Cables pass through the hollow reducer that rolls the robot's forearm, and its inner shaft spins at up to 3,750 rpm. They need a guard that turns with the forearm, never with that shaft.

Call the reducer's output face zero. From there the unit's 19 mm bore runs back 56.5 mm; a pulley with a 19.5 mm bore follows to 61 mm, and its screw heads end at 64 mm. In front of the output face, the forearm has a recess 31 mm across and 2.05 mm deep, closed by that face once the forearm is screwed on.

Inside go two cables of 5 mm, two of 4 mm and a 6 mm air tube. They twist by up to 190° either way, so they should fill no more than half of the opening. Quantity: 300 a year.

Cables and tube take (2 × 5² + 2 × 4² + 6²)/16² = 46% of a 16 mm bore. With 18 mm outside, the wall is 1 mm and the gap to the spinning shaft 0.5 mm.

That gap decides the material. The sleeve is held at one end only and is 66 mm long. Each 10 N of side push at the free end moves an aluminium tube by 0.007 mm; acetal would move 0.18 mm, a third of the gap. So it is turned from 6061 bar and hard anodised, which gives the cables a hard surface to slide on.

At 66 mm it ends 2 mm beyond the pulley's screw heads, so no cable can touch them. A flange 30.9 mm across and 2 mm thick lies in the forearm's recess with 0.05 mm of end play. Bolting on the forearm traps it, and it needs no screws. The edges of the bore are chamfered.

The part in build123d (millimetres):

```python
"""Roll sleeve."""

from build123d import *

LEAD_IN = 0.5  # largest chamfer; at the tube's free end the 1 mm wall leaves room for 0.3
FLOAT = 0.1  # off the flange's diameter, so that it enters the forearm's recess
SLEEVE_FLANGE = 2
ROLL_SLEEVE = (16, 18, 31, 66)


def lathe_profile(outside, inside=()):
    """Profile (r, z) from steps (diameter, z from, z to) in rising z, outside and inside; every proud edge has a lead-in."""
    points = [p for d, low, high in outside for p in ((d / 2, low), (d / 2, high))]
    points += [p for d, low, high in inside[::-1] for p in ((d / 2, high), (d / 2, low))] or [(0, outside[-1][2]), (0, outside[0][1])]
    profile = []
    for a, p, b in zip(points[-1:] + points, points, points[1:] + points[:1]):
        a, p, b = Vector(*a), Vector(*p), Vector(*b)
        lead = min(LEAD_IN, 0.3 * (a - p).length, 0.3 * (b - p).length)
        proud = p.X > 0 and (p - a).cross(b - p).Z > 0 and lead > 0.1
        profile += [(round(q.X, 3), round(q.Y, 3)) for q in ([p + (a - p).normalized() * lead, p + (b - p).normalized() * lead] if proud else [p])]
    return profile


def sleeve_profile(bore, outside, flange, length):
    return lathe_profile([(outside, -length, 0), (flange - FLOAT, 0, SLEEVE_FLANGE)], [(bore, -length, SLEEVE_FLANGE)])


points = sleeve_profile(*ROLL_SLEEVE)

with BuildPart() as solid:
    revolve(Plane.XZ * Face(Wire.make_polygon(points)), Axis.Z)

result = solid.part
```
